A receiver weighing up to 90 N stands in an open bay, on a floor held between two uprights 600 mm apart, and the user looks down on that floor. All depths count from the cabinet's front: a hardwood edging, 18 mm thick, ends at 40 mm and is joined on with 8 mm dowels 80 and 240 mm to each side of the middle; each upright carries 34 mm bolts for 15 mm cams at 80 and 440 mm, and 8 mm dowels at 112 and 408. A thin rear sheet lies at 512 mm and is screwed to the floor's rear edge, 130 mm to each side of the middle. The cabinet stands in a heated room, and 3,000 floors are needed a year.

A plain rectangle of 18 mm MDF, 600 x 472 mm, does this job. It matches the edging's thickness, so the joint can be painted over, and it takes a cam's 13.5 mm bore. Under 90 N and its own 37 N, it bends by about 0.5 mm over the 600 mm span.

The four cams are bored from below, which keeps the face that the user sees whole and needs only one set-up on the router. Their bolts enter through 8 mm holes in the side edges, on the mid-plane, and the dowels beside them take the shear.

The front edge has four dowel holes for the edging. The rear edge has two pilot holes; screwing the back sheet there ties it to the case partway up as well as round its border.

The part in FreeCAD (millimetres):

```python
"""Media floor."""

from math import radians, tan

import FreeCAD as App
import Part
from FreeCAD import Vector

WIDTH = 1524
OVERHANG = 25
BOARD = 18  # square edges are sanded off by 0.4 before painting, and drawn sharp
THIN = 4  # the backs
MID = BOARD / 2
CASE_X = WIDTH / 2 - OVERHANG
BAY_X = 300  # half the centre opening
DIVIDER_X = BAY_X + BOARD
END_D, BACK_ANGLE = 250, 32  # each angled back runs from an end panel to a divider
SLOPE = tan(radians(BACK_ANGLE))
CASE_D = END_D + (CASE_X - DIVIDER_X) * SLOPE
LIPPING_W = 40
CAM_D = 15
CAM_H = 13
CAM_B = 34
CAM_PLAY = 0.2
DOWEL_D = 8
DOWEL_L = 30
DOWEL_FACE = 12
FLOOR_CAM_Y = (80, 440)
FLOOR_DOWEL_Y = (112, 408)
LIPPING_DOWEL_X = (-240, -80, 80, 240)
PAN_SCREW = 18
BACK_SCREW_X = (-130, 130)

dowel_depth = DOWEL_L - DOWEL_FACE + 1.5

lipping_dowels = [
    Part.makeCylinder(DOWEL_D / 2, dowel_depth, Vector(x, LIPPING_W, MID), Vector(0, 1, 0))
    for x in LIPPING_DOWEL_X
]

side_dowels = [
    Part.makeCylinder(DOWEL_D / 2, dowel_depth, Vector(s * BAY_X, y, MID), Vector(-s, 0, 0))
    for s in (-1, 1)
    for y in FLOOR_DOWEL_Y
]

# The bolt's way in from the edge, and the cam's bore in the face.
cam_bolts = [
    Part.makeCylinder(8 / 2, CAM_B, Vector(s * BAY_X, y, MID), Vector(-s, 0, 0))
    for s in (-1, 1)
    for y in FLOOR_CAM_Y
]
cam_bores = [
    Part.makeCylinder((CAM_D + CAM_PLAY) / 2, CAM_H + 0.5, Vector(s * (BAY_X - CAM_B), y, 0))
    for s in (-1, 1)
    for y in FLOOR_CAM_Y
]

back_pilots = [
    Part.makeCylinder(
        round(0.7 * 3.5, 1) / 2,
        round(PAN_SCREW - THIN + 1),
        Vector(x, CASE_D, MID),
        Vector(0, -1, 0),
    )
    for x in BACK_SCREW_X
]

floor = Part.makeBox(2 * BAY_X, CASE_D - LIPPING_W, BOARD, Vector(-BAY_X, LIPPING_W, 0))
for holes in (lipping_dowels, cam_bolts, cam_bores, side_dowels, back_pilots):
    floor = floor.cut(holes)

result = floor
Part.show(result)
```
